We need a small suction head that holds a 200 mm wafer by its back while it spins at up to 360° a second. Two spindles in each inspection station have one, so 80 a year; one of the two also tilts 20° each way.

Measure from the upper end of the spindle's neck, on its axis. The neck is 9.98 mm across and brings vacuum (-70 kPa) up a 3.7 mm bore. It has a flat, 4.5 from the axis, from 4 to 12 below its end. The spindle's housing begins 24 below. The wafer's back must lie 6 above the end.

A wafer weighs 0.055 kg and the drive gives at most 0.15 N m. A transfer hand leaves sideways past the head; its nearest edge passes 28 mm from the axis. Particles on the wafer are what our customers complain about.

A round head on a round neck is a lathe job. I turn it from 6061 bar, mill the grooves, tumble it and hard anodise it, since wafers land on it all day and a soft surface would wear into particles.

The disc is 50 mm across, which leaves 3 mm to the hand's edge. It is 6 thick, from the neck's end to the wafer.

Two ring grooves, 3.5 wide and 0.5 deep, lie at radii 10 and 20. They cover 2π x 30 x 3.5 = 660 mm², so 70 kPa holds with 46 N against a wafer of 0.5 N. One cross groove joins them to the 3 mm centre port, and 3.25 mm of land outside the larger ring seals it.

Below the disc a 20 mm boss takes 14 mm of the neck. Its 5 mm wall gives thread to an M3 x 5 set screw, which presses on the flat and ends 0.5 inside the surface. At 0.15 N m the flat sees about 0.15 / 0.0045 = 33 N sideways.

The model, in build123d:

```python
"""Spindle head. z = 0 is the top of the spindle's housing: the neck ends at z = 24 and the wafer's back lies at z = 30."""

from dataclasses import dataclass, replace
from build123d import *

PITCH = {2.5: 0.45, 3: 0.5, 4: 0.7, 5: 0.8, 6: 1, 8: 1.25, 10: 1.5}
X = Vector(1, 0, 0)
Z = Vector(0, 0, 1)
ADD = Mode.ADD
CUT = Mode.SUBTRACT


def about(centre, size):
    return centre - size / 2, centre + size / 2


def both(half):
    return -half, half


def mid(span):
    return sum(span) / 2


def facing(origin, z_dir, x_dir=None):
    return Location(Plane(origin=origin, x_dir=x_dir, z_dir=z_dir))


def point_in(at, point):
    return (at * Pos(*point)).position


def way_in(at, way):
    return point_in(at, way) - at.position


def block(x, y, z, mode=ADD):
    """A box between two x, two y and two z."""
    with Locations((mid(x), mid(y), mid(z))):
        Box(abs(x[1] - x[0]), abs(y[1] - y[0]), abs(z[1] - z[0]), mode=mode)


def rod(starts, way, d, length, mode=ADD):
    """A cylinder from one point, or from each of a list."""
    with Locations(*[facing(p, way) for p in (starts if isinstance(starts, list) else [starts])]):
        Cylinder(d / 2, length, align=(Align.CENTER, Align.CENTER, Align.MIN), mode=mode)


def bore(starts, way, d, depth):
    rod(starts, way, d, depth, CUT)


def turned(profile, mode=ADD):
    """A profile of (radius, z) or (radius, z, corner radius), revolved about z."""
    with BuildSketch(Plane.XZ) as section:
        Polygon(*[corner[:2] for corner in profile], align=None)
        for r, z, radius in (corner for corner in profile if len(corner) == 3):
            fillet(section.vertices().sort_by_distance((r, z, 0))[0], radius)
    revolve(section.sketch, Axis.Z, mode=mode)


@dataclass
class Screws:
    """Like screws: `heads` lie on the outer face, `way` points out of it, `grip` is the thickness clamped, `sink` the counterbore."""
    d: float
    length: float
    heads: list
    way: Vector
    grip: float
    sink: float = 0
    kind: str = "Cap screw"

    @property
    def piece(self):
        return f"{self.kind} {'' if self.kind == 'Tapping screw' else 'M'}{self.d:g}x{self.length:g}"

    def at_depth(self, depth):
        return [Vector(*head) - self.way * depth for head in self.heads]

    def moved(self, at):
        return replace(self, heads=[point_in(at, head) for head in self.heads], way=way_in(at, self.way))

    def seen_from(self, at):
        return self.moved(at.inverse())


def grub(d, length, head, way, sink=0):
    return Screws(d, length, [head], way, 0, sink, "Set screw")


def tap(*sets, depth=None):
    """Tapped holes, to four pitches past the tip unless a depth is given; pilot holes for tapping screws."""
    for s in sets:
        reach = s.sink + s.length - s.grip
        if s.kind == "Tapping screw":
            bore(s.at_depth(s.grip), -s.way, 2.8, reach)
        else:
            bore(s.at_depth(s.grip), -s.way, s.d, depth or reach + 4 * PITCH[s.d])


SPINDLE_RISE = 30
SPINDLE_NECK = 10
SPINDLE_GRUB = grub(3, 5, (10, 0, 16), X, 0.5)
CHANNEL_W = 3.5


def suction_table(d, t, rings, reach):
    """A centre port feeds the ring grooves through one cross groove."""
    top = SPINDLE_RISE
    turned([(0, top - t), (d / 2 - 2, top - t), (d / 2, top - t + 2), (d / 2, top), (0, top)])
    for inner, outer in (about(r, CHANNEL_W) for r in rings):
        turned([(inner, top - 0.5), (outer, top - 0.5), (outer, top), (inner, top)], CUT)
    block(both(reach), both(CHANNEL_W / 2), (top - 0.5, top), CUT)


with BuildPart() as part:
    suction_table(50, 6, (10, 20), 20)
    rod((0, 0, 10), Z, 20, SPINDLE_RISE - 14)
    bore((0, 0, 10), Z, SPINDLE_NECK, SPINDLE_RISE - 16)
    bore(Z * SPINDLE_RISE, -Z, 3, 7)
    tap(SPINDLE_GRUB)

result = part.part
```
